A toy aircraft holds its height by a pressure sensor on its circuit board, and propeller draughts and flashing LEDs disturb the reading. Please design a cover for it.

With the board's surface and the sensor's middle as datum, the sensor is 2.5 mm long, 2.0 mm wide and 1.0 mm high, with a 0.3 mm vent in its top. Slow changes of pressure must still reach that vent, and no adhesive may get near it. The board is free for 2.7 mm beyond each end of the sensor. Across its width, a bare contact spring stands 2.3 mm from the middle on one side.

The cover carries no load, but must stay on through crashes. We need 100,000 a year, put on by hand.

Air has to pass slowly while gusts and light are held back. Open-cell foam does both, and a steel-rule die cuts it from sheet in one stroke.

The profile is a bridge 6.6 mm long and 3 mm high. Its opening is 3.5 mm long and 0.6 mm high, so it straddles the sensor with 0.5 mm at each end and presses on its top. Before it is pressed, the foam over the vent is 2.4 mm thick.

The opening is lower than the sensor for a reason. At 1 mm the foam would only just touch the sensor: a glue film of 0.1 mm under the feet, or an opening cut 0.2 mm too high, would lift it off the vent, and draughts and light would then come in through the opening's two open sides. At 0.6 mm the foam is pressed by 0.4 mm, and by 0.1 mm even with both errors together.

Only the two feet, each 1.55 mm long, are glued. The adhesive therefore stays on the board and off the vent.

The sheet is 3 mm thick, which becomes the cover's width: 0.5 mm past the sensor on both sides, and still 0.8 mm from the contact spring. The upper corners, inside and out, are rounded to 0.5 mm.

CAD program (build123d, mm):

```python
"""Barometer foam. An open-cell bridge that keeps draughts and light from the sensor. Only its feet are glued, so the vent stays dry. Built on its side: x runs along the sensor's length from its middle, y up from the board, and z across the width from one side of the foam, so the sensor's middle is at z = 1.5."""

from build123d import *

BARO_SIZE = (2, 2.5, 1)
FOAM_SIZE, FOAM_SPAN, FOAM_CORNER = (6.6, 3, 3), 3.5, 0.5
FOAM_PRESS = 0.4  # the opening is this much lower than the sensor, so that the foam stays pressed on the vent
FOAM_OUTLINE = [(-FOAM_SIZE[0] / 2, 0), (-FOAM_SPAN / 2, 0), (-FOAM_SPAN / 2, BARO_SIZE[2] - FOAM_PRESS), (FOAM_SPAN / 2, BARO_SIZE[2] - FOAM_PRESS), (FOAM_SPAN / 2, 0),
                (FOAM_SIZE[0] / 2, 0), (FOAM_SIZE[0] / 2, FOAM_SIZE[1]), (-FOAM_SIZE[0] / 2, FOAM_SIZE[1])]

with BuildPart() as foam:
    with BuildSketch() as bridge:
        Polygon(*FOAM_OUTLINE, align=None)
        fillet([v for v in bridge.vertices() if v.Y > 0], FOAM_CORNER)
    extrude(amount=FOAM_SIZE[2], dir=(0, 0, 1))

result = foam.part
```
